An ultrasonic sensor must confirm that a tube stands fully home in a wheel's pocket. It lies in the gap between a fixed table and the turning wheel, and this part holds it. Datum: the wheel's axis and the table's face; the radius runs through the tube.

- The wheel's underside is 25 mm above the table.
- The tube's near wall is at radius 205.5. The sensor's face must be about 30 mm from it, level and square to it.
- Sensor: M12 x 1 thread, 60 long, with a locknut 18 across flats.
- Table: two M5 threads at radius 156, 15 mm to either side of the radius line, usable for 8 mm.
- Spilled liquid can lie on the table, and the sensor should stay out of it.
- No load but light vibration. Yearly need: 40.

Height is scarce: 25 mm under a moving wheel. A 22 mm square bar leaves 3 mm free and puts the sensor's axis 11 mm up, so its body clears the table by 5 mm and stays out of a puddle. The locknut's corners reach 10.4 mm from the axis and just fit.

With no real load, 6061 aluminium is strong enough, doesn't rust and taps easily. The block is sawn 48 mm long, then drilled and tapped.

The sensor's hole runs right through along the radius, threaded M12 x 1 over 22 mm. That holds it square, and turning it sets the distance to the tube. The two fixing holes, 15 mm to either side, are countersunk to 11.2 mm, so no screw head stands up toward the wheel. Between them and the sensor's hole 6 mm of metal remain.

The model, in build123d:

```python
"""Seat block. It holds the seat sensor level in the gap between table and wheel, dry above the table's face."""

from build123d import *

CLEAR = {3: 3.4, 4: 4.5, 5: 5.5, 6: 6.6, 8: 9, 10: 11}
SEAT_BLOCK = (22, 48)
SEAT_BLOCK_R = 156
SEAT_SCREW_PITCH = 30
SEAT_SINK_D = 11.2
SENSOR_D = 12


def facing(origin, way, x=None):
    """A place whose z points along way."""
    return Plane(origin, x_dir=x, z_dir=way).location


def level(spots, z, place=Pos()):
    return [place * Pos(x, y, z) for x, y in spots]


RIGHT = (1, 0, 0)
SEAT_SCREWS = [(SEAT_BLOCK_R, s * SEAT_SCREW_PITCH / 2) for s in (-1, 1)]
STAND = (Align.CENTER, Align.CENTER, Align.MIN)


def slab(w, h, z0, z1, at=(0, 0), mode=Mode.ADD):
    with Locations((*at, z0)):
        Box(w, h, z1 - z0, align=STAND, mode=mode)


def holes(d, places, depth=None):
    with Locations(*places):
        Hole(d / 2, depth)


side, length = SEAT_BLOCK
with BuildPart() as block:
    slab(side, length, 0, side, (SEAT_BLOCK_R, 0))
    holes(SENSOR_D, [facing((SEAT_BLOCK_R, 0, side / 2), RIGHT)])
    with Locations(*level(SEAT_SCREWS, side)):
        CounterSinkHole(CLEAR[5] / 2, SEAT_SINK_D / 2, counter_sink_angle=90)

result = block.part
```
